This is the bottom of a table box for tea bags, and it ties the walls and dividers together. Measure from its centre, x along the box. Four walls, each 5 mm thick, stand on it with outer faces at x = ±125 and y = ±77.5 mm. Each has two tabs, 12 mm wide and 2.8 mm long, pointing down: at x = ±70 on the front and back walls, at y = ±40 on the side walls. Dividers 3 mm thick have tabs of the same width and length: two run along x = ±35 with tabs at y = ±40, and two lie on y = 0 with tabs at x = ±57.4 and ±99.1. No tab may stand proud below. The contents weigh up to 1 kg, and the widest unsupported bay is 71 x 83.5 mm. The box lives in dry rooms and must look like dark wood on faces and edges. The shop needs 2,000 a year and buys no special tooling.

Sixteen tabs have to be located by one flat piece, so it is a single laser-cut panel of 3 mm MDF, faced with wood decor on both sides. The laser gives dark edges and square slots without tooling.

- **Thickness:** 3 mm keeps the 2.8 mm tabs from standing proud. With the whole 10 N in the widest bay, bending is 10 x 71 / 8 / 125 = 0.7 MPa, so strength does not ask for more.
- **Outline:** 254 x 159 mm, 2 mm past the walls' outer faces. Cut flush with the walls, the outer slots would break through the edge; the lip leaves a 1.9 mm web. The corners have a 5 mm radius.
- **Slots:** 12.25 x 5.25 mm for walls and 12.25 x 3.25 mm for dividers, which gives each tab 0.25 mm of room for glue.

The part in FreeCAD (millimetres):

```python
"""Floor."""

import FreeCAD as App
import Part
from FreeCAD import Vector

LENGTH, DEPTH = 250, 155
WALL, BOARD = 5, 3                  # walls; floor and dividers
LIP, PANEL_R = 2, 5                 # the floor stands out all round
FOOT = 12
FOOT_PITCH, LONG_PITCH = 80, 140    # across and along the box
PLAY = 0.25                         # glue room round a tab
DIVIDER_X = 35
CELL = LENGTH / 2 - WALL - DIVIDER_X - BOARD / 2
CELL_X = DIVIDER_X + BOARD / 2 + CELL / 2


def centred_box(length, width, height, x=0, y=0, z=0):
    return Part.makeBox(length, width, height, Vector(x - length / 2, y - width / 2, z))


def make_slots(length, width, points):
    return [centred_box(length + PLAY, width + PLAY, BOARD + 2, x, y, -1) for x, y in points]


def four_points(pitch_x, pitch_y):
    return [(x, y) for x in (-pitch_x / 2, pitch_x / 2) for y in (-pitch_y / 2, pitch_y / 2)]


def make_lid_panel():
    panel = centred_box(LENGTH + 2 * LIP, DEPTH + 2 * LIP, BOARD)
    upright = [e for e in panel.Edges if e.BoundBox.ZLength > BOARD / 2]
    panel = panel.makeFillet(PANEL_R, upright)
    # slots for the walls' tabs
    slots = make_slots(WALL, FOOT, four_points(LENGTH - WALL, FOOT_PITCH))
    slots += make_slots(FOOT, WALL, four_points(LONG_PITCH, DEPTH - WALL))
    return panel.cut(slots)


# slots for the dividers
slots = make_slots(BOARD, FOOT, four_points(2 * DIVIDER_X, FOOT_PITCH))
slots += make_slots(
    FOOT, BOARD,
    [(x + dx, 0) for x in (-CELL_X, CELL_X) for dx in (-CELL / 4, CELL / 4)],
)
floor = make_lid_panel().cut(slots)

result = floor
Part.show(result)
```
